Six leads, each 1.1 to 2.6 mm thick and together a bundle of about 7.2 mm, pass through a slot in a rover's deck. They need protection from its edge. The plugs go through the bare slot first, so your part must go round the loom afterwards, from below, and come off again by hand. Thirty a year.

Datum: the slot's centre on the deck's underside.
- Slot: 15 x 9.8 mm with round ends, in 2 mm sheet plus its paint.
- Above the deck stands a hollow column. Its cavity is 16.4 mm long in the slot's direction, but only 5.4 mm wide towards the ends.
- Below, two screw heads of 9.5 mm diameter sit 10 mm to either side of the centre, across the slot.

The loom moves a little as the camera head tilts. Air is at 0 to 40 °C.

To go round a loom that already has its plugs on, the bush is a thin sleeve with a 3.6 mm slit in one long side. The leads enter by the slit, and it also lets the sleeve close up as it is pushed in. That calls for a tough, springy material: PA12, printed from powder, which needs no supports under the barbs.

The sleeve measures 14.7 x 9.5 mm, 0.15 mm clear of the slot all round. Its wall is 0.9 mm, which leaves 12.9 x 7.7 mm for the 7.2 mm bundle.

The slit leaves 3.6 mm of the deck's edge bare, and any single loose lead, 2.6 mm thick at most, can slip into it and rub there. So before the plugs go through, the leads are bound with one layer of 0.15 mm tape, for 20 mm where they will pass the deck. The bush then goes round the loose leads below and slides up over the tape. The bound bundle is about 7.2 + 2 x 0.15 = 7.5 mm thick: it still fits the sleeve's 7.7 mm, but is too thick for the slit.

Above the deck the cavity is narrow at its ends, so only two tongues 2 mm wide go on up. Each has a barb reaching 0.4 mm past the slot's end. The barbs catch 2.4 mm up, which allows 0.4 mm for paint.

Below, the flange is 19 mm long but no wider than the sleeve, so it passes between the screw heads.

The part in CadQuery (millimetres):

```python
"""Loom bush. It goes on from under the deck, z = 0, after the plugs have passed: the leads enter by its slit, which also lets it close up
until its two barbs catch in the upright's cavity. Its ears lie clear of the upright's screws.
Tape binds the leads where they pass the deck, so that none slips into the slit"""

import cadquery as cq

SHEET = 2
LOOM_HOLE = (15, 9.8)  # it passes the micro-USB plug, 11 x 7, and the 8-way plug end on
BUSH_PLAY, BUSH_WALL, BUSH_FLANGE, BUSH_BARB, BUSH_SLIT = 0.15, 0.9, (19, 1.5), (0.55, 2, 2), 3.6  # the barb's reach, width and height; it is narrow, to pass the slot's round end
BUSH_CATCH = SHEET + 0.4  # room for the deck's coats, and for the barbs to spring out

length, width = [size - 2 * BUSH_PLAY for size in LOOM_HOLE]
(flange_l, flange_t), (reach, barb_w, barb_h), end, catch = BUSH_FLANGE, BUSH_BARB, length / 2, BUSH_CATCH

sides = (
    cq.Workplane("XY", origin=(0, 0, SHEET - 0.2))
    .rarray(1, barb_w + width, 1, 2)
    .rect(2 * length, width)
    .extrude(2 * barb_h)
)
barb = [(end + reach, catch), (end + reach, catch + 0.3), (end - 0.2, catch + barb_h)]
barbs = (
    cq.Workplane("XZ")
    .polyline(barb + [(-x, z) for x, z in reversed(barb)])
    .close()
    .extrude(barb_w / 2, both=True)
)
flange = (
    cq.Workplane("XY", origin=(0, 0, -flange_t))
    .box(flange_l, width, flange_t, centered=(True, True, False))
    .edges("|Z")
    .fillet(2)
)
bore = (
    cq.Workplane("XY")
    .slot2D(length - 2 * BUSH_WALL, width - 2 * BUSH_WALL)
    .extrude(catch + barb_h, both=True)
)
slit = (
    cq.Workplane("XY")
    .center(0, -width / 2)
    .rect(BUSH_SLIT, width)
    .extrude(catch + barb_h, both=True)
)

result = (
    cq.Workplane("XY")
    .slot2D(length, width)
    .extrude(catch + barb_h)
    .cut(sides)
    .union(barbs)
    .union(flange)
    .cut(bore)
    .cut(slit)
)
```
